- Fixed axle of an idler gear in the hand of a robot.
- Datum: the floor of the gear pocket, z outward.
- Block below the floor: reamed hole 18 mm, 20 deep. The pin stays in it for good.
- Cover cheek: inner face at z 25, reamed hole 20 mm, 12 deep. The cheek must come off by hand for service.
- Idler gear: 24.6 mm long, on two needle bearings 20 × 26 × 12 that have no inner rings.
- Load: two tooth meshes push the same way, 1.4 kN together at peak.
- About 770 rpm, reversing, packed with grease.
- 60 a year.

The needles roll straight on the pin, so its surface is a bearing race. That decides the material: 16MnCr5, turned, case-hardened and ground, hard outside and tough within.

The load itself is small. The tip has at least 0.02 mm of play all round in the cheek, and bending moves it by only about 0.002 mm, so the foot carries the load alone: at most 1,400 × 12.5 = 17,500 N mm, or 31 MPa at 18 mm. Bending tilts the race by 0.07 mm a metre, and needles stand about 0.3 before they run on their edges. Should the foot give in its hole as well, the 10 mm in the cheek catch the tip only once its play is used up. Over the 35 mm from the floor to the tip's end, 0.02 mm is already about 0.6 a metre, twice what the needles stand, so the press fit alone must keep them off their edges. This is still to be tried on the first pin, with the cheek off: 1.4 kN across the middle of the race may move the tip by 0.01 mm at most.

Each of its three lengths has its own fit. The foot, 18 mm, is ground about 0.05 over its hole and pressed in until the step to 20 mm meets the floor. The race runs over the full 25 mm. It is ground to 20 h5, 19.991 to 20.000, and drawn at 19.995: the 20.013 that suits an inner ring would take 0.013 to 0.022 of running clearance from bare needles. The tip is ground to 19.96, so the cheek slides off while the pin stays behind.

The part in CadQuery (millimetres):

```python
"""Idler pin. z runs outward from the end of its foot, so the floor of the gear pocket lies at z 20."""

import cadquery as cq

LEAD_IN = 0.5
TIGHT = 0.04  # goes on pins, tubes and shafts that are pressed in
SNUG = 0.013  # goes on shafts under bearings and keyed hubs
PLAY = 0.04  # comes off spigots and slip fits, and goes on the seats of bonded bearings
BARE = 0.005  # comes off a race that needles roll straight on, which puts it within h5

result = (
    cq.Workplane("XY")
    .circle((18 + TIGHT + SNUG) / 2)
    .extrude(20)
    .faces(">Z")
    .workplane()
    .circle((20 - BARE) / 2)
    .extrude(45 - 20)
    .faces(">Z")
    .workplane()
    .circle((20 - PLAY) / 2)
    .extrude(55 - 45)
    .faces("<Z or >Z")
    .edges()
    .chamfer(LEAD_IN)
)
```
